A status lamp shines out through the sloping nose of a pool cleaner. Design the window that closes its slot and holds the lamp behind it.
- Slot in the casing: 9 mm wide with round ends. It is 58.9 mm long near the back of the 2.4 mm wall, and about 1.4 mm longer at the face, at its lower end only. Between the slot's ends the casing bows outward, by about 1.8 mm at the middle.
- Lamp: a potted block of 8 × 30 × 5 mm, bonded in place, with its face about 4.5 mm behind the straight line between the slot's ends.
- The window goes in from the inside and must not be able to fall out.
- There is water on both sides, so it carries no pressure, only knocks from outside.
- The light must be seen from the poolside.
- Sun and chlorinated water; 40,000 needed a year.

With water on both sides, the window has only to pass light, stay in and survive knocks. Clear polycarbonate does all three, in a UV-stabilised grade, since the sun would yellow a plain one and make it brittle. Moulding gives plug, flange and lamp seat in one shot.

The plug is 8.9 × 58.8 mm, which leaves 0.05 mm a side in the slot, and its face is flat: 0.2 mm proud at the slot's ends and about 1.6 mm deep at the middle, where the casing bows out. Behind the wall, a flange 2 mm wider all round and 1.6 mm thick keeps the window from falling out and gives the glue its area. The glue fills the gap between flange and wall, from about 0.2 mm at the flange's ends, where the casing curves back, to 2.3 mm at the middle, and alone holds against knocks from outside. The flange also covers the slot's longer lower end from behind.

The back is hollowed to leave 1.8 mm of clear wall in front of the lamp. Two cheeks, 30 mm long and 8.2 mm apart, take the lamp between them and line it up while its glue sets. They leave the 8 mm lamp 0.1 mm of play a side. At 8 mm apart they would leave it none, and a lamp just 0.1 mm over size would jam and strain them.

CAD program (CadQuery, mm):

```python
"""Lamp window. A clear plug with a flange inside the casing and two cheeks that hold the lamp.

The straight line between the slot's ends lies at z = 0, with the origin at its middle; z points out of the casing, y up the nose."""

import math
import cadquery as cq

DRAFT = 1  # usual mould draft, degrees
FINE_DRAFT = 0.6  # on deep walls, ribs and seats
LAMP_ENDS, LAMP_W = ((-166.5, 136), (-143, 190)), 9  # ends of the slot (x, z) in the cleaner's side view, and its width


def lamp_slot(grow, foot, tip, draft=0):
    w, h = LAMP_W / 2 + grow, math.dist(*LAMP_ENDS) / 2 + grow
    profile = cq.Sketch().rect(2 * w, 2 * h).vertices().fillet(w - 0.3)
    return cq.Workplane("XY", origin=(0, 0, foot)).placeSketch(profile).extrude(tip - foot, taper=draft)


cheeks = (
    cq.Workplane("XY", origin=(0, 0, -4))
    .pushPoints([(-5.1, 0), (5.1, 0)])
    .rect(2, 30)
    .extrude(-5, taper=FINE_DRAFT)
)  # cheeks 8.2 apart, for a lamp 8 wide

window = (
    lamp_slot(-0.05, -2.9, 0.2)
    .union(lamp_slot(2, -2.9, -4.5, DRAFT))
    .cut(lamp_slot(-1.8, -4.5, -1.6, DRAFT))
    .union(cheeks)
)

result = window
```
